Under a robot vacuum, this part closes the opening to the right wheel arm's pivot. Datum: robot centre, x right as seen from below (the robot's left as it drives), y forward; depths up from the flat underside.

- Chassis recess: 2 mm deep, x 73.75 to radius 150, y 20.25 to 64.25, but from y 42.75 beyond x 120; its corners at x 73.75 have a radius of 9. Opening: x 77–135, y 31–61, but it steps back round two screws: to y 57 over x 86–95, and to x 130.5 ahead of y 55.
- Underside: flat to radius 139, then 22° up; 10° nose ramp from radius 153 about (0, −50).
- 2.2 mm screws: (79, 27), (90.5, 60.5), (135.6, 56.5); the last has a seat 7 deep in a 7.9 bore.
- The arm's 27.4 mm sleeve turns at y 46, depth 18, x 111.5–116.5, and needs support from below, 1.5 N when lifted.
- Keep clear: x 96.5–116.2 behind y 32; x 116.2–135.3 behind y 43.
- Brush dish: 52 wide, 3.5 deep, at (100, 87), tilted 7° up, away from (0, −50).
- The robot's 27 N may slide over a sill on it.

The cover has to continue the underside without a step, so I take the underside's own form, flat, chamfer and ramp, and make a skin 2 mm thick that follows it. It fills the recess with a 0.25 mm seam. ABS, injection moulded, suits a thin shell with a rib on its back.

That rib is the saddle for the arm: 3 mm thick, at x 113.2 to 116.2, with a hollow of 13.9 mm radius. The sleeve's radius is 13.7 mm, so it turns with 0.2 mm of play. The saddle's root starts 1.5 mm up from the flat underside: from 1 mm up, its corner at (116.2, 60) would stand 0.24 mm out of the nose ramp.

Two screws stand on the flat and sink flush into the 2 mm skin. The third falls on the slope, where a countersink would sit crooked. There I add a level lug, 7.4 mm across, that reaches up to the seat in the chassis.

The edge is cut back along the wheel's and arm's clear space, and the brush's dish is carried on across the front edge, so bristles pass without a step. But the dish leaves this edge only 0.45 mm thick near x 102, too thin to mould soundly in ABS. It can't grow there within the brief: the dish bounds it on the outside, and the floor of the 2 mm recess on the inside.

The lead engineer has to choose a cure before the tool is made. Either the skin grows 0.6 mm inward over x 94–109, y 61–64, which leaves 1.05 mm, and the chassis recess becomes as much deeper there, with 0.25 mm to spare all round. Or the edge is cut back to y 62.2 over x 95–108, where it is 1 mm thick, which leaves a gap 2 mm wide that can gather hair. I'd take the first, as it keeps the narrow seam, but the chassis has to change with it.

The part in FreeCAD (millimetres):

```python
"""Right wheel cover. The robot lies on its back: z = 0 at the lid, the flat underside at z = 66, so a depth d in the brief is z = 66 - d."""

import FreeCAD as App
import Part
from FreeCAD import Vector
from math import atan2, degrees, hypot, radians, tan


def bearing(a, b):
    return degrees(atan2(b[1] - a[1], b[0] - a[0]))


PLATE = 2
DRAFT = 1
PLAY = 0.2
CLEAR_D = 2.4
SINK_D = 4.4
NOSE_R = 150
FLAT_R = 139
BELLY_Z = 66
RIM_Z = 50
CHAMFER_ANGLE, RAMP_ANGLE, RAMP_Y, RAMP_R = 22, 10, -50, 153
PIVOT_Y = 46
PIVOT_Z = 48
SLEEVE_D = 27.4
SADDLE_X = (113.2, 116.2)
SLOT_END_Y = -39.7  # clears the tyre by 1.7 in the middle of the arm's swing
WHEEL_SLOT = [(96.5, SLOT_END_Y, 2), (117.5, SLOT_END_Y, 2), (117.5, -20.5), (135.3, -20.5, 3), (135.3, 43), (116.2, 43), (116.2, 32), (96.5, 32)]
COVER_X, COVER_Y = 74, (20.5, 64)
COVER_SCREWS = [(79, 27), (90.5, 60.5), (135.6, 56.5)]
LUG_D, LUG_Z = 7.4, 59  # the outer screw stands on the nose ramp, close to the chamfer, so the cover has a level lug for it
BRUSH_AT = (100, 87)
DISH_D = 52
DISH_DEPTH = 3.5
DISH_TILT = 7


def belly_z(x, y):
    """Height of the underside at a point."""
    chamfer_drop = (hypot(x, y) - FLAT_R) * tan(radians(CHAMFER_ANGLE))
    ramp_drop = (hypot(x, y - RAMP_Y) - RAMP_R) * tan(radians(RAMP_ANGLE))
    return BELLY_Z - max(0, chamfer_drop, ramp_drop)


def outline(points, z):
    """A polygon at height z; a third number rounds that (square) corner."""
    corners = [Vector(p[0], p[1], z) for p in points]
    arcs, ends = [], []
    for i, p in enumerate(points):
        at = corners[i]
        if len(p) == 2:
            arcs.append(None)
            ends.append((at, at))
            continue
        r = p[2]
        u = (corners[i - 1] - at).normalize()
        v = (corners[(i + 1) % len(corners)] - at).normalize()
        start, end = at + u * r, at + v * r
        middle = at + (u + v) * r - (u + v).normalize() * r
        arcs.append(Part.Arc(start, middle, end).toShape())
        ends.append((start, end))
    edges = []
    for i, arc in enumerate(arcs):
        if arc:
            edges.append(arc)
        edges.append(Part.LineSegment(ends[i][1], ends[(i + 1) % len(ends)][0]).toShape())
    return Part.Face(Part.Wire(edges))


def rect(x0, x1, y0, y1, z):
    return Part.makePolygon([Vector(x0, y0, z), Vector(x1, y0, z), Vector(x1, y1, z), Vector(x0, y1, z), Vector(x0, y0, z)])


def turned(points):
    """A solid of revolution from (radius, z) points."""
    profile = Part.makePolygon([Vector(r, 0, z) for r, z in [*points, points[0]]])
    return Part.Face(profile).revolve(Vector(0, 0, 0), Vector(0, 0, 1), 360)


def countersinks(places):
    """Holes for 2.2 countersunk screws, each from the (x, y, z) of its head's face."""
    depth = (SINK_D - CLEAR_D) / 2
    hole = turned([(0, 3), (SINK_D / 2, 3), (SINK_D / 2, -0.1), (CLEAR_D / 2, -0.1 - depth), (CLEAR_D / 2, -3), (0, -3)])
    return [hole.translated(Vector(*p)) for p in places]


def sunk(places):
    return [(x, y, BELLY_Z if belly_z(x, y) == BELLY_Z else LUG_Z + 2.2) for x, y in places]


def belly(inset=0):
    """All that lies within the underside: a flat, a chamfer round it, and a ramp under the nose."""
    top, far = BELLY_Z - inset, 240
    flat = turned([(0, -5), (180, -5), (180, top - (180 - FLAT_R) * tan(radians(CHAMFER_ANGLE))), (FLAT_R, top), (0, top)])
    slope = tan(radians(RAMP_ANGLE))
    ramp = turned([(0, -9), (far, -9), (far, top - (far - RAMP_R) * slope), (RAMP_R - 20, top + 20 * slope), (0, top + 20 * slope)])
    return flat.common(ramp.translated(Vector(0, RAMP_Y, 0)))


def dish():
    """The ball that hollows a side brush's dish."""
    r = (DISH_D ** 2 / 4 + DISH_DEPTH ** 2) / (2 * DISH_DEPTH)
    lean = App.Rotation(Vector(0, 0, 1), bearing((0, RAMP_Y), BRUSH_AT)) * App.Rotation(Vector(0, 1, 0), DISH_TILT)
    centre = Vector(*BRUSH_AT, belly_z(*BRUSH_AT)) + lean.multVec(Vector(0, 0, r - DISH_DEPTH))
    return Part.makeSphere(r, centre, Vector(1, 0, 0))


def cover_plan(z):
    (y0, y1), x = COVER_Y, COVER_X
    return outline([(x, y0, 9), (100, y0), (100, 35), (120, 35), (120, 43), (155, 43), (155, y1), (x, y1, 9)], z)


TOP = BELLY_Z + 3  # blanks and cuts run out to here, past the underside


def make_wheel_cover_right():
    part = cover_plan(RIM_Z).extrude(Vector(0, 0, TOP - RIM_Z))
    part = part.common(belly()).cut(belly(PLATE))

    lug = Part.makeCylinder(LUG_D / 2, TOP - LUG_Z, Vector(*COVER_SCREWS[2], LUG_Z))
    part = part.fuse(lug.common(belly(PLATE / 2))).removeSplitter()
    part = part.common(Part.makeCylinder(NOSE_R - 0.15, TOP + 10, Vector(0, 0, -5)))

    # the arm's lower saddle; its root stays within the nose ramp
    root_z, end_z = BELLY_Z - 1.5, 55
    (x0, x1), y0, y1 = SADDLE_X, 32.6, 60
    d = (root_z - end_z) * tan(radians(DRAFT))
    saddle = Part.makeLoft([rect(x0, x1, y0, y1, root_z), rect(x0 + d, x1 - d, y0 + d, y1 - d, end_z)], True, True)
    part = part.fuse(saddle).removeSplitter()
    part = part.cut(Part.makeCylinder(SLEEVE_D / 2 + PLAY, x1 - x0 + 2, Vector(x0 - 1, PIVOT_Y, PIVOT_Z), Vector(1, 0, 0)))

    part = part.cut(outline(WHEEL_SLOT, RIM_Z).extrude(Vector(0, 0, TOP - RIM_Z)))
    part = part.cut(dish())
    for hole in countersinks(sunk(COVER_SCREWS)):
        part = part.cut(hole)
    return part.removeSplitter()


result = make_wheel_cover_right()
Part.show(result)
```
